This is the fixed tail arm of a three-rotor craft, clamped between two plates 12.8 mm apart. The datum is the front pair of clamp screws, x aft. Four M3 screws pass at x = 0 and 30, 6.5 mm either side of the centre line. A control board covers the front pair, so they can be slackened but not drawn, yet the arm must still come out for replacement.

The tail rotor's axis is at x = 336 and lifts 14 N. Its tilting mount sits on top, held by cable ties 2.5 mm wide round the arm at x = 315 and 350.5, and ends at 356.5. Motor leads loop round at x = 376.

Two 4 mm rods carrying a light marker stand in the top at x = 44 and 95, leaning aft 2° and 7.5°.

Wiring crosses 12 mm ahead of the datum. Forty a year, for dry outdoor use.

The difficulty is getting the arm out past two screws that stay in. I let all four screws run in grooves in the arm's sides instead of through holes. The front pair of grooves is open to the root, so once the rear screws are drawn, the arm slides out aft.

It is painted pine, 12.8 mm square to suit the plates, and 370 mm long from 7 mm ahead of the datum. The grooves are 1.5 mm deep and leave 9.8 mm of width. At the rear pair, full thrust gives 14 × 306 / (9.8 × 12.8² / 6) = 16 MPa, well within straight-grained pine.

The rods stand in 4.1 mm sockets, 10 mm deep along their lean, which leave at least 2.6 mm of wood below. The stress there is about the same as at the grooves. Two notches across the underside, 3 mm wide and 0.8 deep, stop the mount's ties from creeping.

The model, in build123d:

```python
"""Tail boom. Its x runs aft from its root, 7 mm ahead of the front pair of screws, and its z up from its underside."""

from build123d import *

M3_CLEAR = 3.2
TAIL_SCREW_X, TAIL_SCREW_Y = (31, 61), 6.5
PIVOT_X = -27  # where TAIL_SCREW_X and TAIL_ROOT are measured from, in the craft's x, whose zero is 4 ahead of the front pair of screws
BOOM, BOOM_TOP = 12.8, 99
TAIL_L, TAIL_ROOT, TAIL_TIP = 370, 24, 27
NOTCH_W, NOTCH_DEEP = 3, 0.8  # across a boom's underside, for each tie that holds a motor
BOOM_LOW = BOOM_TOP - BOOM
TAIL_REACH = TAIL_ROOT + TAIL_L - TAIL_TIP
HINGE_TIES = (-21, 14.5)
ROD_HOLE = 4.1
ROD_IN = 10
FRONT_ROD, REAR_ROD = (48, 2, 305), (99, 7.5, 322)  # the craft's x at the boom's top, lean aft, length
ON_FLOOR = (Align.CENTER, Align.CENTER, Align.MIN)


def both_sides(*points):
    return [(x, side * y) for x, y in points for side in (-1, 1)]


TAIL_SCREWS = both_sides(*[(x, TAIL_SCREW_Y) for x in TAIL_SCREW_X])
TAIL_NOTCHES = [TAIL_REACH - TAIL_ROOT + x for x in HINGE_TIES]
TAIL_BOOM_PLACE = Pos(PIVOT_X + TAIL_ROOT, 0, BOOM_LOW)


def rod_place(rod):
    """Where a rod's lower end stands, its z along the rod."""
    x, lean, _ = rod
    return Location((x, 0, BOOM_TOP), (0, lean, 0)) * Pos(0, 0, -ROD_IN)


with BuildPart() as boom:
    Box(TAIL_L, BOOM, BOOM, align=(Align.MIN, Align.CENTER, Align.MIN))
    with BuildSketch():
        with Locations(*[(x - TAIL_ROOT, y) for x, y in TAIL_SCREWS]):  # side grooves for the clamping screws
            Circle(M3_CLEAR / 2)
        with Locations(*both_sides((0, TAIL_SCREW_Y))):  # the front pair run out at the root, so that the boom slides out aft past their bolts
            Rectangle(TAIL_SCREW_X[0] - TAIL_ROOT, M3_CLEAR, align=(Align.MIN, Align.CENTER))
    extrude(amount=BOOM, mode=Mode.SUBTRACT)
    with Locations(*[(x, 0) for x in TAIL_NOTCHES]):
        Box(NOTCH_W, BOOM, NOTCH_DEEP, align=ON_FLOOR, mode=Mode.SUBTRACT)
    with Locations(*[TAIL_BOOM_PLACE.inverse() * rod_place(rod) for rod in (FRONT_ROD, REAR_ROD)]):  # the rods' sockets
        Cylinder(ROD_HOLE / 2, 2 * ROD_IN, align=ON_FLOOR, mode=Mode.SUBTRACT)

result = boom.part
```
